- What it is: the still thumb of a life-size drumming hand. It lies on the table beside the frame and must pass for a real adult thumb, pale, with nail, creases and the start of the web.
- Datum: the frame rail's outer face, at the point below the camshaft, on the table.
- Holder: a steel strip, folded with a 3 mm inside radius. One leg lies 3 mm thick on the rail. The other stands out square to 13.5 mm from it, 3 mm thick and 12 high, centred 16.5 mm toward the wrist and 13 mm up. The fold's hollow faces the fingertips. The thumb is bonded to this leg.
- A switch plate lies above the root, its underside 39 mm over the table; stay below that. The switch's body hangs from it to 29 mm over the table and reaches 4 mm out from the rail's outer face; keep clear of it.
- Load: 8 N at the tip, 60 mm forward of the holder, if somebody lifts the whole piece by it.
- Customers may order another hand's shape. 25 a year.

It does not move, so looks and the bond decide. Printing it solid in resin, on its cut face, allows a new shape per order without a mould.

The root is up to 30 mm wide and 33.5 deep, and the tip narrows to 14 × 12.5. Two shallow hollows, 1.3 and 1.4 mm deep, mark the dent behind the first knuckle and the start of the web. The underside is cut flat where it touches the table.

I cut the root 4.5 mm off the rail, 1.5 mm clear of the holder's flat leg and 0.5 mm clear of the switch, which leaves 9 mm of steel in the socket. The socket has 0.25 mm for glue on all four sides. The holder's inside radius still stands a little proud of the leg at that depth, so the mouth gets a 1 mm chamfer; without it the thumb would stop short. Lifting by the tip twists the joint with 8 × 60 = 480 N mm, about 2 MPa on the resin. It also bends it, as the tip lies 32 mm farther out than the socket's middle: 8 × 32 = 256 N mm, about 6.5 MPa where the strip's 3 mm edges press on the resin, even without help from the glue. Printing resin bears some 40 MPa, so the joint holds.

CAD program (build123d, mm):

```python
"""Thumb. The rail's outer face is y = -45, and the thumb lies beyond it, toward -y.

x runs toward the wrist from below the camshaft, and z up from the table.
"""

import math
from bisect import bisect
from itertools import accumulate
from build123d import *

PLATE = 3
BASE_HALF = 45
THUMB_FACE_Y = -49.5
THUMB_TANG_X, THUMB_TANG_L, SOCKET_LEAD_IN = 18, 13.5, 1
THUMB_BRACKET_W = 12
THUMB_BRACKET_Z = 13
DIGIT_ROWS = {
    "Index": [(-28, -31.5, 23, 18, 24), (-47, -32.5, 25.5, 18.5, 23), (-56.5, -34, 29, 19, 22), (-63, -34.5, 29.5, 19.5, 21.5),
              (-70, -34.5, 25, 19, 19.5), (-84, -35.5, 15.5, 18, 16), (-92.5, -36.5, 8, 15.5, 14), (-100.5, -37, 2.5, 14.5, 11.5)],
    "Middle": [(-30, -12.5, 26, 17, 20.5), (-52, -13, 30, 17.5, 20), (-63.5, -13.5, 33.5, 18.5, 20), (-70, -13.5, 33.5, 19.5, 21),
               (-78.5, -13.5, 27.5, 19, 19.5), (-94, -13.5, 17.5, 17, 15.5), (-103.5, -13.5, 9, 15.5, 13.5), (-111, -13.5, 1.5, 14.5, 11.5)],
    "Ring": [(-31, 5.5, 27.5, 15.5, 19), (-50.5, 6.5, 30, 16, 18), (-64, 8, 32, 16, 17), (-71, 9, 29.5, 17, 17.5),
             (-80, 10, 23.5, 16.5, 16.5), (-94, 12, 13.5, 17, 15.5), (-102, 14, 7.5, 16, 13.5), (-109, 15.5, 2.5, 14.5, 12)],
    "Little": [(-31, 31.5, 27, 15.5, 18), (-46.5, 32, 29.5, 15.5, 17.5), (-56.5, 33, 30.5, 16, 17), (-62, 33.5, 30, 17, 18),
               (-68.5, 34.5, 25, 16.5, 17), (-81.5, 37.5, 15, 16.5, 16), (-87, 40, 8, 15, 13), (-95, 43.5, 2.5, 13.5, 11.5)],
    "Thumb": [(29.5, -45, 16.5, 26.5, 30), (17.5, -52.5, 20.5, 30, 33.5), (6.5, -59, 20, 29, 30), (-3.5, -65.5, 15, 22, 23.5),
              (-16.5, -70, 11.5, 22.5, 22.5), (-28, -74.5, 9.5, 22, 19.5), (-36, -80, 8.5, 18.5, 15.5), (-44, -86, 6, 14, 12.5)],
}
FULLNESS, TIP_DOME, SECTIONS = 2.25, 7, 24
NAIL = {"Index": (9.5, 12, 14), "Middle": (9.5, 12.5, 14), "Ring": (10, 13, 18), "Little": (8, 10, 14), "Thumb": (12.5, 15, 12)}  # width, length, roll
NAIL_SINK, NAIL_CURVE_R, NAIL_SLOPE = 0.5, 26, 7
KNUCKLE_ROW = {"Index": 3, "Middle": 3, "Ring": 3, "Little": 3, "Thumb": 4}  # where the skin creases
CREASE_R, CREASE_DEPTH, CREASE_PITCH = 2, 0.15, 2.6
WRINKLE_DEPTH = 0.05
DENT_RUN, DENT_R, DENT_DEPTH = 16, 7, 1.3  # the hollow behind the thumb's first knuckle
WEB_RUN, WEB_ROLL, WEB_R, WEB_L, WEB_DEPTH = 28, -30, 10, 70, 1.4  # the long hollow where its web begins
WRINKLE_STEPS = (2, 3, 4)  # the creases go on toward its nail
GLUE_GAP = 0.25


def runs(rows):
    """How far along the digit each row lies."""
    return [0, *accumulate(math.dist(a[:3], b[:3]) for a, b in zip(rows, rows[1:]))]


def row_at(rows, run):
    """The row at any place along the digit, on a smooth curve through the given ones."""
    marks, last = runs(rows), len(rows) - 1
    k = min(bisect(marks, run) - 1, last - 1)
    step = marks[k + 1] - marks[k]
    t = (run - marks[k]) / step
    around = [(max(i - 1, 0), min(i + 1, last)) for i in (k, k + 1)]
    slopes = [[(v - u) * step / (marks[j] - marks[i]) for u, v in zip(rows[i], rows[j])] for i, j in around]
    return [(1 - t) ** 2 * ((1 + 2 * t) * a + t * p) + t * t * ((3 - 2 * t) * b + (t - 1) * q) for a, b, p, q in zip(rows[k], rows[k + 1], *slopes)]


def station(rows, run):
    """The plane across the digit (Y toward its back, Z toward its tip), with the half width and half depth there."""
    x, y, z, width, depth = row_at(rows, run)
    ahead, behind = (Vector(row_at(rows, r)[:3]) for r in (min(run + 5, runs(rows)[-1]), max(run - 5, 0)))
    along = (ahead - behind).normalized()
    return Plane((x, y, z), Vector(0, 0, 1).cross(along), along), width / 2, depth / 2


def skin(rows):
    """A digit's body, lofted through full ovals and closed by a dome."""
    length = runs(rows)[-1]
    places = [((length - TIP_DOME) * k / SECTIONS, 1) for k in range(SECTIONS + 1)]
    places += [(length - TIP_DOME * (1 - math.sin(a)), math.cos(a)) for a in map(math.radians, (18, 36, 52, 66, 77, 85))]
    full = lambda v: math.copysign(abs(v) ** (2 / FULLNESS), v)
    oval = [(full(math.sin(k * math.pi / 8)), -full(math.cos(k * math.pi / 8))) for k in range(16)]
    with BuildPart() as body:
        for run, size in places:
            plane, half_w, half_d = station(rows, run)
            with BuildSketch(plane):
                with BuildLine():
                    add(Edge.make_spline([Vector(u * half_w * size, v * half_d * size) for u, v in oval], periodic=True, parameters=list(range(17))))
                make_face()
        loft()
    return body.part


def nail_fold(name):
    """What is taken off a fingertip to leave the arched nail inside its fold of skin."""
    rows, (width, length, roll) = DIGIT_ROWS[name], NAIL[name]
    plane, half_w, half_d = station(rows, runs(rows)[-1] - length * 0.72)
    back = plane.y_dir.rotate(Axis((0, 0, 0), plane.z_dir), -roll)
    crown = Plane(plane.origin + back * (half_d - NAIL_SINK), plane.z_dir, back)
    crown = Plane(crown.location * Rotation(0, NAIL_SLOPE, 0))
    arch_r = width * 0.6
    with BuildPart() as fold:
        with BuildSketch(crown.offset(-arch_r * 0.75)):
            with Locations((length * 0.22, 0)):
                RectangleRounded(length * 1.2, width, width * 0.42)
        extrude(amount=arch_r * 2)
        arch = Plane(crown.origin - crown.z_dir * NAIL_CURVE_R, -crown.z_dir, crown.y_dir)
        add(Solid.make_torus(NAIL_CURVE_R - arch_r, arch_r, arch), mode=Mode.SUBTRACT)
    return fold.part


def on_skin(rows, run, roll):
    """The plane at a spot of the skin, roll degrees from the back toward -y: X points into the digit, and Z toward its tip."""
    plane, half_w, half_d = station(rows, run)
    out = plane.y_dir.rotate(Axis((0, 0, 0), plane.z_dir), -roll)
    reach = (abs(out.dot(plane.x_dir) / half_w) ** FULLNESS + abs(out.dot(plane.y_dir) / half_d) ** FULLNESS) ** (-1 / FULLNESS)
    return Plane(plane.origin + out * reach, -out, plane.z_dir)


def crease(rows, run, roll=0, radius=CREASE_R, depth=CREASE_DEPTH):
    """A ring that dips into the skin and runs out to both sides."""
    spot, ring_r = on_skin(rows, run, roll), max(station(rows, run)[1:]) * 1.3 + radius
    return Solid.make_torus(ring_r, radius, spot.shift_origin(spot.origin + spot.x_dir * (depth - radius + ring_r)))


def digit(name):
    """A digit with its nail and creases, where it lies on the table."""
    rows = DIGIT_ROWS[name]
    with BuildPart() as cast:
        add(skin(rows))
        add(nail_fold(name), mode=Mode.SUBTRACT)
        for step in (-1, 0, 1):
            add(crease(rows, runs(rows)[KNUCKLE_ROW[name]] + step * CREASE_PITCH), mode=Mode.SUBTRACT)
        split(bisect_by=Plane.XY)  # the pad is flattened where it meets the table
    return cast.part


rows = DIGIT_ROWS["Thumb"]
with BuildPart() as part:
    add(digit("Thumb"))
    add(crease(rows, DENT_RUN, 0, DENT_R, DENT_DEPTH), mode=Mode.SUBTRACT)
    for step in WRINKLE_STEPS:
        add(crease(rows, runs(rows)[KNUCKLE_ROW["Thumb"]] + step * CREASE_PITCH, depth=WRINKLE_DEPTH), mode=Mode.SUBTRACT)
    spot = on_skin(rows, WEB_RUN, WEB_ROLL)
    web = Plane(spot.origin + spot.x_dir * (WEB_DEPTH - WEB_R), spot.z_dir, spot.y_dir)
    with BuildSketch(web):
        Ellipse(WEB_L / 2, WEB_R)
        split(bisect_by=Plane.XZ, keep=Keep.TOP)
    revolve(axis=Axis(web.origin, web.x_dir), mode=Mode.SUBTRACT)
    split(bisect_by=Plane.XZ.offset(-THUMB_FACE_Y), keep=Keep.TOP)
    with BuildSketch(Plane.XZ.offset(BASE_HALF)):  # socket
        with Locations((THUMB_TANG_X - PLATE / 2, THUMB_BRACKET_Z)):
            Rectangle(PLATE + 2 * GLUE_GAP, THUMB_BRACKET_W + 2 * GLUE_GAP)
    extrude(amount=THUMB_TANG_L, mode=Mode.SUBTRACT)
    chamfer(part.faces().sort_by(Axis.Y)[-1].inner_wires()[0].edges(), SOCKET_LEAD_IN)

result = part.part
```
